On a robot's fixed wheels, the drive's bearing block ends 5 mm short of the side wall it is screwed to. Please fill that gap.

All positions are from the wheel's axis, x horizontal. The block's face is a 42 mm circle with flats 36 mm apart, above and below. A 20 mm nose stands out of its middle and passes through the wall. Four M4 screws run from the wall into the block at x = ±14.5, up and down 9 mm. A hex key for M3 cap screws must reach four screws on a 28 mm circle, at 0°, 90°, 180° and 270°.

The wheel bends the joint with up to 3.4 N·m, and the block must stay square to the wall. Dry indoor use, 600 a year.

The piece is only squeezed, so flat stock of the right thickness does the whole job. I take 5 mm 5052 sheet and leave its rolled faces as they are, which keeps the block square without machining.

The outline is 44 × 36 mm with 6 mm corners. It backs the block's whole face, with 1 mm to spare at each side, so the 3.4 N·m is passed on over the full 36 mm height. The outline and the 20.6 mm middle hole are laser-cut.

The small holes are drilled in a jig: four of 4.5 mm for the M4 screws and four of 3.4 mm for the key. The 3.4 mm holes let the key through but not an M3 screw's head. Tumbling removes the burrs. Bare aluminium is enough in a dry room.

The part in FreeCAD (millimetres):

```python
"""Block spacer."""

import FreeCAD as App
import Part
from FreeCAD import Vector
from math import cos, radians, sin

BOX_W = 202
SHEET = 2
CLEAR_M4 = 4.5
BLOCK_Y = 94
NOSE_HOLE = 20.6
BLOCK_SCREWS = (29, 18)
ACCESS_D = 3.4
MOTOR_CIRCLE = 28
BLOCK_SPACER, BLOCK_SPACER_T = (44, 36, 6), BOX_W / 2 - SHEET - BLOCK_Y


def grid(size, at=(0, 0)):
    return [(at[0] + a * size[0] / 2, at[1] + b * size[1] / 2) for a in (1, -1) for b in (-1, 1)]


def ring(diameter, count, start=0):
    return [(diameter / 2 * cos(a), diameter / 2 * sin(a)) for a in (radians(start + 360 * k / count) for k in range(count))]


ACCESS_HOLES = ring(MOTOR_CIRCLE, 4)  # for a key to the motor screws, behind the wheel


def hole(diameter, x=0, y=0):
    return Part.makeCylinder(diameter / 2, BLOCK_SPACER_T + 2, Vector(x, y, -1))


length, width, corner = BLOCK_SPACER
spacer = Part.makeBox(length, width, BLOCK_SPACER_T, Vector(-length / 2, -width / 2, 0))
spacer = spacer.makeFillet(corner, [e for e in spacer.Edges if e.BoundBox.ZLength > BLOCK_SPACER_T / 2])

holes = [hole(NOSE_HOLE)]
holes += [hole(CLEAR_M4, x, y) for x, y in grid(BLOCK_SCREWS)]
holes += [hole(ACCESS_D, x, y) for x, y in ACCESS_HOLES]

result = spacer.cut(holes)
Part.show(result)
```
